Back shell of a wall-hung touch display. Datum: display centre, x right and y up from behind, z from the front face. Millimetres.

- Lands on a rim at z 38.8, outline 790 x 478. M4 screws: x 0, ±175, ±350 at y ±227; y ±67.5, ±202.5 at x ±380.
- Wall bracket: M6 screws, 200 x 200, into separate stiffeners inside.
- Contents reach z 71.8; total depth 85 at most.
- Facing down, at x: inlet 145 (27.3 x 19.8), fuse 205 (M12, flatted), switch 240 (19 x 12.7), sockets −150, −120, −29, 22 (19.1 x 14.6), M4 earth studs 54, 82, cap pegs −83, −12 (3 mm, 7.5 rearward of the sockets' middle).
- Facing up: five keys, 3.5 mm, 17 apart; M3 screws x ±51.
- Facing left, at y: antenna jack 0 (6.35, flatted), lamp −153.5, infrared −168.5, M3 screws −140.5, −197.5.
- Sheds 55 W without a fan; IP20.
- 1,000 yearly.

The connections face three ways, so the cover is a pan with upright walls: 740 x 432 mm, rising 35 mm above a flange that lies on the rim. It is 1.2 mm DC01, and its back face is at z 75.

The flange measures 780 x 470 mm. Ears on its long sides fill the corners. Its screw holes are 5.5 mm for M4, to take up the error of four bends and the coat.

Air enters and leaves through two bands at y ±188, each with 32 slots of 50 x 4 mm, or 6,400 mm². A 4 mm slot keeps out the 12.5 mm probe of IP20.

The holes for jack and fuse holder have flats, so neither turns when its nut is tightened. Wall screws are countersunk.

A turret punch makes the slots with a single tool. Eight folds, welded corners and white powder follow.

The model, in FreeCAD:

```python
"""Rear cover."""

import math

import FreeCAD as App
import Part
from FreeCAD import Vector

T = 1.2  # sheet; every inside bend radius is one thickness
SEAM = 0.2
DEPTH = 75
FRAME_D = 38.8
COVER_W, COVER_H, COVER_R, PAN_W, PAN_H = 780, 470, 2, 740, 432
WALL_MID = (FRAME_D + T + DEPTH) / 2
SCREW_X, SCREW_Y, SCREW_PITCH_X, SCREW_PITCH_Y = 380, 227, 175, 135
SLOT, SLOT_PITCH, SLOTS, VENT_Y, ROW_PITCH = (50, 4), 65, 11, 188, 10
VESA, VESA_HOLE = 200, 8  # VESA MIS-F 200 x 200, M6
STUD_D = 4
COVER_HOLE = 5.5  # takes up four bends and the coat
CSK_D = 5.6
CSK_HOLE = 4
KEYS = 5
KEY_PITCH = 17
KEY_HOLE = 4.5
KEY_SCREWS = (KEYS + 1) * KEY_PITCH
SENSOR_SCREWS = 57
SENSOR_Y = -169
LAMP_Y, EYE_Y, EYE_HOLE = -153.5, -168.5, 4
JACK_HOLE = 6.7
JACK_FLAT, FUSE_FLAT = 0.5, 0.7  # depth of the flats that keep them from turning
PORT_X, CAP, TETHERS, TETHER_W = (-29, 22), (26, 19, 19), (54, 34), 4
PORT_CUT = (19.5, 15)
PEG_D = 3
USB_XS = (-120, -150)
PEG_OFF = (CAP[1] - TETHER_W) / 2
EARTH_XS, INLET_X, FUSE_X, SWITCH_X = (82, 54), 145, 205, 240
INLET_CUT = (27.7, 20.2)
FUSE_HOLE = 12.4
SWITCH_CUT = (19.4, 13.1)


def row(pitch, count=2):
    return [(i - (count - 1) / 2) * pitch for i in range(count)]


COVER_SCREWS = [(x, y) for y in (SCREW_Y, -SCREW_Y) for x in row(SCREW_PITCH_X, 5)]
COVER_SCREWS += [(x, y) for x in row(2 * SCREW_X) for y in row(SCREW_PITCH_Y, 4)]
VENT_ROWS = [(y + i * ROW_PITCH, SLOTS if i else SLOTS - 1) for y in row(2 * VENT_Y) for i in (-1, 0, 1)]
# Middle of the outer face, direction along the wall, direction into the cover
TOP_WALL = (Vector(0, PAN_H / 2, WALL_MID), Vector(1, 0, 0), Vector(0, -1, 0))
BOTTOM_WALL = (Vector(0, -PAN_H / 2, WALL_MID), Vector(1, 0, 0), Vector(0, 1, 0))
SIDE_WALL = (Vector(-PAN_W / 2, 0, WALL_MID), Vector(0, 1, 0), Vector(1, 0, 0))
WALL_SCREWS = [
    (TOP_WALL, row(KEY_SCREWS)),
    (SIDE_WALL, [SENSOR_Y + y for y in row(SENSOR_SCREWS)]),
]
BOTTOM_CUTS = [(INLET_X, INLET_CUT), (SWITCH_X, SWITCH_CUT), *[(x, PORT_CUT) for x in PORT_X + USB_XS]]
BOTTOM_HOLES = [*[(x, 0, STUD_D) for x in EARTH_XS], *[(x - reach, PEG_OFF, PEG_D) for x, reach in zip(PORT_X, TETHERS)]]


def block(x, y, z, centre=Vector(0, 0, 0)):
    """Box about its centre."""
    return Part.makeBox(x, y, z, centre - Vector(x, y, z) * 0.5)


def arc(centre, start, end):
    """Short arc from start to end."""
    out = (start + end) * 0.5 - centre
    middle = centre + out * ((start - centre).Length / out.Length)
    return Part.Arc(start, middle, end)


def folded(across, edge, length):
    """Folded sheet with a hat section, centred along its length."""
    wall = across / 2
    points = [
        Vector(x, -length / 2, z)
        for x, z in (
            (0, DEPTH),
            (wall - 2 * T, DEPTH),
            (wall, DEPTH - 2 * T),
            (wall, FRAME_D + 2 * T),
            (wall + T, FRAME_D + T),
            (edge, FRAME_D + T),
            (edge, FRAME_D),
            (wall + T, FRAME_D),
            (wall - T, FRAME_D + 2 * T),
            (wall - T, DEPTH - 2 * T),
            (wall - 2 * T, DEPTH - T),
            (0, DEPTH - T),
        )
    ]
    upper = Vector(wall - 2 * T, -length / 2, DEPTH - 2 * T)
    lower = Vector(wall + T, -length / 2, FRAME_D + 2 * T)
    bends = {1: upper, 3: lower, 7: lower, 9: upper}
    edges = []
    for i, (start, end) in enumerate(zip(points, points[1:] + points[:1])):
        curve = arc(bends[i], start, end) if i in bends else Part.LineSegment(start, end)
        edges.append(curve.toShape())
    half = Part.Face(Part.Wire(edges)).extrude(Vector(0, length, 0))
    return half.fuse(half.rotated(Vector(0, 0, 0), Vector(0, 0, 1), 180))


def wall_hole(wall, x, d, z=0):
    origin, along, inward = wall
    return Part.makeCylinder(d / 2, T, origin + along * x + Vector(0, 0, z), inward)


def d_shape(wall, x, d, flat):
    origin, along, inward = wall
    side, half = x + d / 2 - flat, math.sqrt(flat * (d - flat))
    start = origin + along * side + Vector(0, 0, half)
    end = origin + along * side - Vector(0, 0, half)
    curve = Part.Arc(start, origin + along * (x - d / 2), end)
    outline = Part.Wire([curve.toShape(), Part.LineSegment(end, start).toShape()])
    return Part.Face(outline).extrude(inward * T)


# The walls lap at the corners, with a relief at the end of each bend
below_bends = block(2 * COVER_W, 2 * COVER_W, 2 * (DEPTH - 2 * T))
sheets = []
for across, along, edge, lap, angle in (
    (PAN_W, PAN_H, COVER_W / 2, 0, 0),
    (PAN_H, PAN_W, COVER_H / 2, T + SEAM, 90),
):
    between_reliefs = block(2 * COVER_W, along - 4 * T, 4 * DEPTH)
    sheet = folded(across, edge, along - 2 * lap).common(below_bends.fuse(between_reliefs))
    sheets.append(sheet.rotated(Vector(0, 0, 0), Vector(0, 0, 1), angle))
cover = sheets[0].fuse(sheets[1])

# Ears on the long flanges fill the corners
frame = Vector(0, 0, FRAME_D + T / 2)
ears = block(COVER_W, COVER_H, T, frame)
ears = ears.makeFillet(COVER_R, [e for e in ears.Edges if e.BoundBox.ZLength > T / 2])
ears = ears.cut(block(PAN_W + 2 * T, PAN_H + 2 * T, T, frame))
for y in row(PAN_H + 2 * T - SEAM):
    ears = ears.cut(block(COVER_W, SEAM, T, frame + Vector(0, y, 0)))
cover = cover.fuse(ears).removeSplitter()

height = DEPTH - FRAME_D
cuts = [
    block(*SLOT, height, Vector(x, y, FRAME_D + height / 2))
    for y, count in VENT_ROWS
    for x in row(SLOT_PITCH, count)
]
cuts += [
    Part.makeCylinder(VESA_HOLE / 2, height, Vector(x, y, FRAME_D))
    for x in row(VESA)
    for y in row(VESA)
]
cuts += [Part.makeCylinder(COVER_HOLE / 2, height, Vector(x, y, FRAME_D)) for x, y in COVER_SCREWS]
cover = cover.cut(cuts)

cover = cover.cut([wall_hole(TOP_WALL, x, KEY_HOLE) for x in row(KEY_PITCH, KEYS)])

cuts = [d_shape(SIDE_WALL, 0, JACK_HOLE, JACK_FLAT)]
cuts += [wall_hole(SIDE_WALL, y, EYE_HOLE) for y in (LAMP_Y, EYE_Y)]
cover = cover.cut(cuts)

bottom = [d_shape(BOTTOM_WALL, FUSE_X, FUSE_HOLE, FUSE_FLAT)]
for x, (width, tall) in BOTTOM_CUTS:
    bottom.append(block(width, T, tall, Vector(x, (T - PAN_H) / 2, WALL_MID)))
for x, z, d in BOTTOM_HOLES:
    bottom.append(wall_hole(BOTTOM_WALL, x, d, z))
cover = cover.cut(bottom)

for wall, places in WALL_SCREWS:
    origin, along, inward = wall
    for x in places:
        sink = Part.makeCone(CSK_D / 2, CSK_HOLE / 2, (CSK_D - CSK_HOLE) / 2, origin + along * x, inward)
        cover = cover.cut(wall_hole(wall, x, CSK_HOLE)).cut(sink)

result = cover
Part.show(result)
```
